Background: a hand-moved arm tires its user when it is stretched out, so a spring at the shoulder should take part of the weight.
- The arm turns from 105° behind vertical to 105° in front. Level in front, its weight makes about 0.7 N·m; the spring should give about 0.2 N·m of that.
- It sits on an 8 mm boss on the shoulder axis, 11.1 mm long up to a 9.6 mm head that it must snap over when slack.
- The fixed end enters a vertical hole in the column, 5 mm beside the axis, whose mouth is 24.8 mm below it. The hole will be drilled to suit.
- The moving end lies in a slot in the arm, 4.5 to 11 mm beside the axis and about 4 mm above it when the arm is upright, sloping down by 8° away from the axis.
- It must be slack at some angle within the travel, for fitting by hand.
- 100 a year.

About 0.2 N·m from a coil round an 8 mm boss calls for strong wire. I use 1.2 mm music wire, wound on the wire former to a mean diameter of 10.6 mm with 6.2 turns. With both legs counted, that gives 1.66 N·mm per degree.

I set the slack point at 38° behind vertical. Level in front is then 128° of wind, or 212 N·mm. The worst is 143° at the front end of travel: 237 N·mm and about 1,500 MPa in bending, some 0.7 of the wire's strength. That is high, but acceptable for a joint moved by hand.

Slack, the bore is about 9.4 mm, so the coil snaps over the 9.6 mm head. Fully wound it shrinks to about 8.8 mm and still turns freely on the boss. A pitch of 1.25 mm leaves a little air between turns and keeps the coil to 9.1 mm long. The fixed leg is 33 mm, which puts 8 mm of it in the hole, and the moving leg is 10 mm.

The model, in CadQuery:

```python
"""Shoulder spring, drawn as fitted with the arm 12° in front of vertical, where it is already wound up by 50° (free).
To be wound slack: 2220° of coil instead of the 2270° drawn here, at a mean diameter of 10.6 mm.
The origin is on the shoulder axis, level with the fixed leg; x points to the arm's front, y up, z outward along the boss."""

import math
import cadquery as cq

SHOULDER_SPRING = dict(d=1.2, r=5.2, fixed=33, start=180, wind=6 * 360 + 110, moving=10, pitch=1.25, free=50)


def spring_path(r, fixed, start, wind, moving, pitch, **_):
    """Tip of the fixed leg, start and end of the coil, tip of the moving leg. The coil runs clockwise about z."""
    def on_coil(angle, z):
        a = math.radians(angle)
        return cq.Vector(r * math.cos(a), r * math.sin(a), z), cq.Vector(math.sin(a), -math.cos(a), 0)
    (a, ahead), (b, onward) = on_coil(start, 0), on_coil(start - wind, pitch * wind / 360)
    return a - ahead * fixed, a, b, b + onward * moving


sizes = SHOULDER_SPRING

tip, a, b, end = spring_path(**sizes)
pitch, turns = sizes["pitch"], sizes["wind"] / 360

steps = math.ceil(turns * 2)
rise = pitch * turns / steps
piece = cq.Wire.makeHelix(pitch, rise, sizes["r"], lefthand=True).Edges()[0]
coil = [
    piece.rotate(cq.Vector(0, 0, 0), cq.Vector(0, 0, 1), sizes["start"] - k * sizes["wind"] / steps)
    .translate(cq.Vector(0, 0, k * rise))
    for k in range(steps)
]
path = cq.Wire.assembleEdges([cq.Edge.makeLine(tip, a), *coil, cq.Edge.makeLine(b, end)])

spring = (
    cq.Workplane(cq.Plane(origin=tip, normal=a - tip))
    .circle(sizes["d"] / 2)
    .sweep(cq.Workplane(obj=path), transition="transformed")
)

result = spring
```
